Crews open this battery hatch outdoors, gloved and without tools. It closes a drone's underside and carries its camera and payload. 20 a year. Datum: body axis, joint face 0, up positive, x to the nose, mm.

The mouth above has radius 76; a gasket ring, radius 76.3 to 80.6, presses on the joint face. M3 threads lie on radius 74 at 35°, 142°, 218° and 325°, in ears 12.5 across that reach into the mouth. Battery handle and antennas hang to −6.5 within radius 66.

Underneath, at −18.5: a camera fork on M3 screws at (±17, ±11); 0.3 kg payload on M3 at (−48 and −28, ±10). Hard landings reach 10 g, so 30 N from the payload. Two leads pass by 9 mm grommets at (0, −33) and (26, 39), an M12 vent at (−32, 28). Inside, a spring-pin connector rests at +3.5 on two 2.2 screws at (±12, 50). Rain, −30 °C.

The hatch is a shallow dish of sintered PA12 with a 1.8 mm skin: many bosses and holes in a piece made 20 times a year, and no mould. Its flat bottom, 112 mm across, takes camera and payload; the sides rise as a cone to a rim of radius 82.

A spigot of radius 75.7, 5 mm high, centres the hatch in the mouth and lines up the connector. It is cut away round the ears. The uneven screw angles let the hatch close one way only.

Each screw hole has an 8.8 mm well for a knurled thumb head and a small recess above for a retaining washer, so that no screw drops in the snow. The eight inserts underneath get 8 mm bosses, as the skin alone is too thin to hold them. The connector stands on two 6 mm posts about 20 mm tall; a 1.2 mm web between them keeps them from bending under the spring pins.

CAD program (FreeCAD, mm):

```python
"""Hatch."""

import math
import FreeCAD as App
import Part
from FreeCAD import Vector

WALL = 1.8
FIT = 0.3  # play beside a printed face
INSERT_3 = 4
INSERT_DEPTH = 6.5
PILOT_22 = 1.7
PANEL_HOLE = 12.3  # M12 panel parts
HULL_R = 97
HULL_BOTTOM = -29.5
COVER_RIM = 4
COVER_FLAT_R = 56
BELLY_H = 30.5
COVER_SEAT = 4.5
COVER_HOLE = 3.6  # ISO 273 coarse, for the wide screw circles of the printed covers
GROMMET_HOLE = 9  # passes a four-way plug
HATCH_DROP = 12
HATCH_R = 82
HATCH_MOUTH_R = 76
HATCH_SPIGOT = (1.5, 5)
HATCH_H = BELLY_H - HATCH_DROP
HATCH_SCREW_R, HATCH_SCREW_ANGLES = 74, (35, 142, 218, 325)  # uneven, so that it closes one way only
HATCH_EAR_D = 12.5
THUMB_HEAD = (8, 10)
KEEPER = (5, 0.5)
CAMERA_LEAD_AT, SERVO_LEAD_AT, VENT_AT = (0, -33), (26, 39), (-32, 28)
PAYLOAD_X, PAYLOAD_GRID = -38, 20  # four M3, behind the camera's sweep
CONTACT = (18, 8, 7)
CONTACT_Y = 50
CONTACT_Z = -30
CONTACT_SCREW_X = 12
CONTACT_PIN_L = 1
CONTACT_POST_Z = CONTACT_Z - CONTACT_PIN_L - CONTACT[2]
LEAD_IN = 0.5
FORK_SCREWS = (34, 22)


def polar(r, angle):
    return (r * math.cos(math.radians(angle)), r * math.sin(math.radians(angle)))


def grid(width, depth):
    return [(i * width / 2, j * depth / 2) for i in (-1, 1) for j in (-1, 1)]


def rounds(z, points, d, depth):
    """Round bosses or holes, from a level up, or down if the depth is negative."""
    return [Part.makeCylinder(d / 2, abs(depth), Vector(x, y, z + min(depth, 0))) for x, y in points]


def turned(profile):
    """A profile of (radius, z), revolved about z."""
    points = [Vector(r, 0, z) for r, z in profile]
    half = Part.Face(Part.makePolygon(points + points[:1]))
    return half.revolve(Vector(0, 0, 0), Vector(0, 0, 1), 360)


HATCH_SCREW_SPOTS = [polar(HATCH_SCREW_R, a) for a in HATCH_SCREW_ANGLES]
PAYLOAD_SPOTS = [(PAYLOAD_X + x, y) for x, y in grid(PAYLOAD_GRID, PAYLOAD_GRID)]
CONTACT_SCREW_SPOTS = [(i * CONTACT_SCREW_X, CONTACT_Y) for i in (-1, 1)]
BELLY_Z = HULL_BOTTOM - BELLY_H

slope = (BELLY_H - COVER_RIM) / (HULL_R - COVER_FLAT_R)
drop, rim = WALL * math.hypot(1, slope), (HATCH_R - COVER_FLAT_R) * slope - HATCH_H
outer, inner, rise = HATCH_MOUTH_R - FIT, HATCH_MOUTH_R - FIT - HATCH_SPIGOT[0], HATCH_SPIGOT[1]
bottom, floor, inserts = -HATCH_H, WALL - HATCH_H, grid(*FORK_SCREWS) + PAYLOAD_SPOTS

room = turned([
    (0, floor),
    (COVER_FLAT_R - (drop - WALL) / slope, floor),
    (inner, (inner - COVER_FLAT_R) * slope + drop - HATCH_H),
    (inner, rise),
    (0, rise),
])
room = room.cut(rounds(0, HATCH_SCREW_SPOTS, HATCH_EAR_D, -HATCH_H))

hatch = turned([
    (0, bottom),
    (COVER_FLAT_R, bottom),
    (HATCH_R, rim),
    (HATCH_R, 0),
    (outer, 0),
    (outer, rise - 1),
    (outer - LEAD_IN, rise),
    (0, rise),
])
hatch = hatch.cut(room)
hatch = hatch.cut(rounds(0, HATCH_SCREW_SPOTS, HATCH_EAR_D + 2 * FIT, rise))
hatch = hatch.fuse(rounds(floor, inserts, 8, INSERT_DEPTH + 1.2 - WALL)).removeSplitter()
hatch = hatch.cut(rounds(bottom, inserts, INSERT_3, INSERT_DEPTH))

post = CONTACT_POST_Z - BELLY_Z - WALL  # the posts of the spring contacts, and their web
web = Part.makeBox(2 * CONTACT_SCREW_X, 1.2, post - 2, Vector(-CONTACT_SCREW_X, CONTACT_Y - 0.6, floor))
hatch = hatch.fuse(rounds(floor, CONTACT_SCREW_SPOTS, 6, post) + [web]).removeSplitter()
hatch = hatch.cut(rounds(floor + post, CONTACT_SCREW_SPOTS, PILOT_22, -9))

hatch = hatch.cut(rounds(bottom, [CAMERA_LEAD_AT, SERVO_LEAD_AT], GROMMET_HOLE, WALL))
hatch = hatch.cut(rounds(bottom, [VENT_AT], PANEL_HOLE, WALL))
hatch = hatch.cut(rounds(0, HATCH_SCREW_SPOTS, COVER_HOLE, -COVER_SEAT))
hatch = hatch.cut(rounds(0, HATCH_SCREW_SPOTS, KEEPER[0] + 0.6, -KEEPER[1] - FIT))
hatch = hatch.cut(rounds(-COVER_SEAT, HATCH_SCREW_SPOTS, THUMB_HEAD[0] + 0.8, -HATCH_H))

result = hatch.removeSplitter()
Part.show(result)
```
